To change tools, a router spindle uses air at up to 7 bar on two pistons that share a rod. You have the lower piston.

Take heights from the rod's shoulder, 24 mm across, on which the piston sits. The rod above the shoulder is 16 mm in diameter and carries an O-ring of 1.8 mm cord at 5.5 mm. The upper piston's hub, 31.84 mm across, screws down on top and clamps this piston. The cylinder bore is 100 mm, hard anodised. A fixed wall crosses it at 12 mm, and a block closes it 10 mm below the shoulder. The pistons travel 9.5 mm down.

Air acts on the top, outside the hub, with 4.9 kN. Six springs, 13.8 mm across on a 41 mm radius, press up from below with 530 to 760 N in all. Expect dozens of strokes a shift. Annual quantity: 400.

A plain disc is enough, because the rod and hub hold it and the springs need only a flat underside. It is turned from a slice of 6061-T6 bar and anodised.

**Thickness** is 11 mm: a 4 mm groove with 3.5 mm of metal on each side. The room is 22 mm, so 9.5 mm of travel leaves 1 mm above at rest and 0.5 mm below at the end. Bending is greatest at the edge of the shoulder: 4,940 N × 24 mm over a 75 mm circumference gives 1,570 N, and 6 × 1,570 / 11² = 78 MPa. That is under a third of the alloy's yield strength.

**Rim:** 99.8 mm across, 0.1 mm clear of the bore on each side. The groove is 2.65 mm deep to the bore wall, so a 3 mm ring is squeezed lightly.

**Bore:** 16.06 mm slides over the rod. A 0.8 mm lower chamfer eases it over the rod's O-ring.

The part in FreeCAD (millimetres):

```python
"""Lower piston."""

import FreeCAD as App
import Part
from FreeCAD import Vector

PISTON_D = 100
PISTON_T = 11
PISTON_R = PISTON_D / 2 - 0.1
GROOVE_ROOT = 47.35
GROOVE_START = 3.5
GROOVE_WIDTH = 4
BORE_R = 8.03
RIM_CHAMFER = 0.5
BORE_CHAMFER = 0.8

# Outside, chamfered at both ends
body = Part.makeCylinder(PISTON_R, PISTON_T)
rims = [e for e in body.Edges if isinstance(e.Curve, Part.Circle)]
body = body.makeChamfer(RIM_CHAMFER, rims)

# Groove
groove = Part.makeCylinder(PISTON_R + 1, GROOVE_WIDTH, Vector(0, 0, GROOVE_START))
groove = groove.cut(Part.makeCylinder(GROOVE_ROOT, GROOVE_WIDTH, Vector(0, 0, GROOVE_START)))
body = body.cut(groove)

# Bore, chamfered at the bottom
body = body.cut(Part.makeCylinder(BORE_R, PISTON_T + 2, Vector(0, 0, -1)))
body = body.cut(Part.makeCone(BORE_R + BORE_CHAMFER, BORE_R, BORE_CHAMFER))

result = body
Part.show(result)
```
